Two upright side plates of a small crawler stand 300 mm apart between their inner faces. Two members tie them together, one at the front and one at the rear.

Requirements, measured from the middle of the member:

- At each end one M5 × 16 screw comes through a 6 mm plate, on the member's axis.
- A small cable distributor is screwed to one long face at the middle, with M4.
- On the front member a cable clip also sits on an adjacent face, 134 mm to one side, with M4.
- A sheet wall ends 13 mm behind and 14 mm below the front member's axis. A motor's surface lies 16.5 mm ahead of the rear member's axis.
- Worst load: 1.7 kN along the member.
- Spray and sun.
- 400 a year; one kind should serve both places.

The two members carry different things at different places, so I want fixings that need no drilling. Slotted aluminium profile gives that: M4 slot nuts take the distributor and the clip wherever they belong, on any of four faces.

The 20 × 20 mm size leaves about 5 mm to the sheet wall and 6.5 mm to the motor. The piece is sawn to 300 mm, and its length sets the distance between the plates, so the cuts must be square.

The profile's own core hole is tapped M5 at both ends, 14 mm deep. The screw uses 10 mm of that after passing the plate. A pull of 1.7 kN puts 1700 / 14.2 = 120 MPa on the screw.

CAD program (CadQuery, mm):

```python
"""Cross member, drawn standing on end: its length, which lies level between the plates, runs along z here, and the origin is its middle."""

import math
import cadquery as cq

CELL, SLOT_W, SLOT_LIP, SLOT_DEPTH, SLOT_ROOM, PROFILE_WEB, PROFILE_BORE = 20, 5.4, 1.8, 6.3, 11, 1.6, 4.2  # series 20 profile, slot 5
END_TAP = 14  # thread depth in the profiles' ends
INNER_Y = 150


def slotted_profile(length):
    """Series 20 profile, 20 wide and 20 high."""
    half, web = CELL / 2, PROFILE_WEB / math.sqrt(2)
    side = [(half + 1, SLOT_W / 2), (half - SLOT_LIP, SLOT_W / 2), (half - SLOT_LIP, SLOT_ROOM / 2), (SLOT_ROOM / 2 + web, SLOT_ROOM / 2), (half - SLOT_DEPTH, half - SLOT_DEPTH - web)]
    slot = cq.Workplane("XY").polyline([(u, -v) for u, v in side] + side[::-1]).close().extrude(length / 2, both=True)
    profile = (
        cq.Workplane("XY")
        .box(CELL, CELL, length)
        .edges("|Z")
        .fillet(1.5)
        .faces(">Z")
        .workplane(origin=(0, 0, 0))
        .hole(PROFILE_BORE)
    )
    for turn in [0, 90, 180, 270]:
        profile = profile.cut(slot.rotate((0, 0, 0), (0, 0, 1), turn))
    return profile


member = (
    slotted_profile(2 * INNER_Y)
    .faces(">Z")
    .workplane(origin=(0, 0, 0))
    .hole(5, END_TAP)
    .faces("<Z")
    .workplane(origin=(0, 0, 0))
    .hole(5, END_TAP)
)

result = member
```
